- Sits inside an upright aluminium tube of a robot's frame, where a bolt clamps a strut to it, and keeps the tube's walls from caving in.
- Inside of the tube: 47.6 x 22.2 mm; walls 1.6 mm.
- An M5 bolt crosses the 22.2 mm way and clamps with about 3 kN.
- Each tube has two such bolts at different heights. Seen from the tube's centreline, one lies 2.65 mm forward and the other 12.1 mm rearward.
- The block is pushed in from the tube's upper end, up to 76 mm deep. A 2.5 mm pin through 5.2 mm holes in the tube's narrow sides, on the centreline, holds it in place while glue sets. Those holes lie up to 2.5 mm off the bolt's height.
- Two tubes, so 4 a year.

The block only has to be solid and fit the tube, so I print it solid in PETG.

One block serves both bolts. It has a 5.5 mm hole at each of the two offsets, with over 9 mm of material between them, and whichever isn't needed stays empty. It only has to face the right way.

It measures 47.2 x 22 mm, which leaves 0.4 and 0.2 mm of play. It slides, yet the walls meet it after bending by 0.1 mm each. The edges along the tube have 0.8 mm chamfers to pass the tube's inner corners. Along the tube it is 11 mm.

A 5.7 mm cross hole lets the pin through even where the tube's holes lie off. At mid-height it leaves 5.3 x 47.2 = 250 mm², as the bolt holes are narrower and take nothing more there, so 3 kN presses there at about 12 MPa if it spreads evenly. PETG bears that, though it creeps a little, and the bolts want a second tightening.

The model, in FreeCAD:

```python
"""Post crush block. For either of the strut's two bolts. x runs up the tube, y points forward."""

import math
import FreeCAD as App
import Part
from FreeCAD import Vector

GRID = 12.7  # hole pitch of all tubes


def polar(r, angle, about=(0, 0)):
    return about[0] + r * math.cos(math.radians(angle)), about[1] + r * math.sin(math.radians(angle))


CRUSH_LONG, CRUSH_HIGH, CRUSH_WIDE, CRUSH_HOLE = 11, 22, 47.2, 5.5
STRUT_LEAN = 22.8
STRUT_TOP = (-9.4, 804.7)


def on_strut(steps):
    return polar(steps * GRID, 270 - STRUT_LEAN, STRUT_TOP)


FOOT_BOLTS = [on_strut(44), on_strut(47)]
POST_X = -18 * GRID
wide = CRUSH_WIDE
holes = [(0, x - POST_X) for x, z in FOOT_BOLTS]
cross = CRUSH_HOLE + 0.2

block = Part.makeBox(CRUSH_LONG, wide, CRUSH_HIGH, Vector(-CRUSH_LONG / 2, -wide / 2, -CRUSH_HIGH / 2))
block = block.makeChamfer(0.8, [e for e in block.Edges if abs(e.CenterOfMass.x) < 0.01])
for x, y in holes:
    block = block.cut(Part.makeCylinder(CRUSH_HOLE / 2, CRUSH_HIGH, Vector(x, y, -CRUSH_HIGH / 2)))
block = block.cut(Part.makeCylinder(cross / 2, wide, Vector(0, -wide / 2, 0), Vector(0, 1, 0)))

result = block
Part.show(result)
```
